When power fails, this pin must jump up and catch a three-armed wheel turning at 3,030 rpm. Heights count from the top of a bearing plate. The pin passes through the plate by a 5.5 mm hole and slides in a 4.5 mm blind bore whose mouth is 2.5 or 3.5 mm below that datum; a coil spring 4 mm across, fully loaded, ends 19 mm below it and pushes with 0.33 N at first. The wheel's underside is 3.6 mm up, and its arm tips pass 2.5 or 3.7 mm from the pin's axis. A solenoid rod, 1.5 mm across and 2.6 mm off the axis, ends 3 mm up with power on and lets the pin rise 2.3 mm. The solenoid must reach its own seat before the pin touches the plate. Once caught, the wheel slips at 2 N m, about 48 N at the pin. Each robot has six; 9,000 a year.

An arm passes every 6.6 ms, so the pin must be light, yet it takes a blow on its edge. I turn it from 42CrMo4, harden it, and grind the shank to 4.42 mm for an easy slide in the 4.5 bore.

The arm tips miss the shank, so a 12 mm head reaches out under them and overlaps by 3.5 or 2.3 mm. The head is only 1.8 mm thick, with a nearly sharp upper edge so that an arm can't ride over it. It also gives the rod a flat to press on beside the bore. A 2.8 mm hole right through saves about 1 g of 4 and lets air in under the rising pin.

A 7 mm collar under the head stands 0.6 mm above the plate with power on, so the solenoid seats first. At 48 N and an 8 mm lever, the hollow shank sees 384 / 7.1 = 54 MPa; the margin is for the blow.

The model, in CadQuery:

```python
"""Brake pin. Its bore keeps it light, and lets the air in under it. Its collar stays clear of the bearing plate, so that the solenoid always seats."""

import cadquery as cq

EDGE = 0.4
PIN_D = 4.5
PIN_LEN = 19
PIN_HEAD = 12
PIN_HEAD_H = 3
PIN_PLAY = 0.08
PIN_BORE, PIN_RIM, PIN_COLLAR, PIN_OVERTRAVEL = 2.8, 1.8, 7, 0.6

shank, under = PIN_D - PIN_PLAY, PIN_HEAD_H - PIN_RIM
pin = (
    cq.Workplane("XZ")
    .polyline([
        (PIN_BORE / 2, -PIN_LEN),
        (shank / 2 - 0.2, -PIN_LEN),
        (shank / 2, -PIN_LEN + 0.2),
        (shank / 2, PIN_OVERTRAVEL - EDGE),
        (shank / 2 + EDGE, PIN_OVERTRAVEL),
        (PIN_COLLAR / 2, PIN_OVERTRAVEL),
        (PIN_COLLAR / 2, under - EDGE),
        (PIN_COLLAR / 2 + EDGE, under),
        (PIN_HEAD / 2, under),
        (PIN_HEAD / 2, PIN_HEAD_H - 0.1),
        (PIN_HEAD / 2 - 0.1, PIN_HEAD_H),
        (PIN_BORE / 2, PIN_HEAD_H),
    ])
    .close()
    .revolve(360, (0, 0, 0), (0, 1, 0))
)

result = pin
```
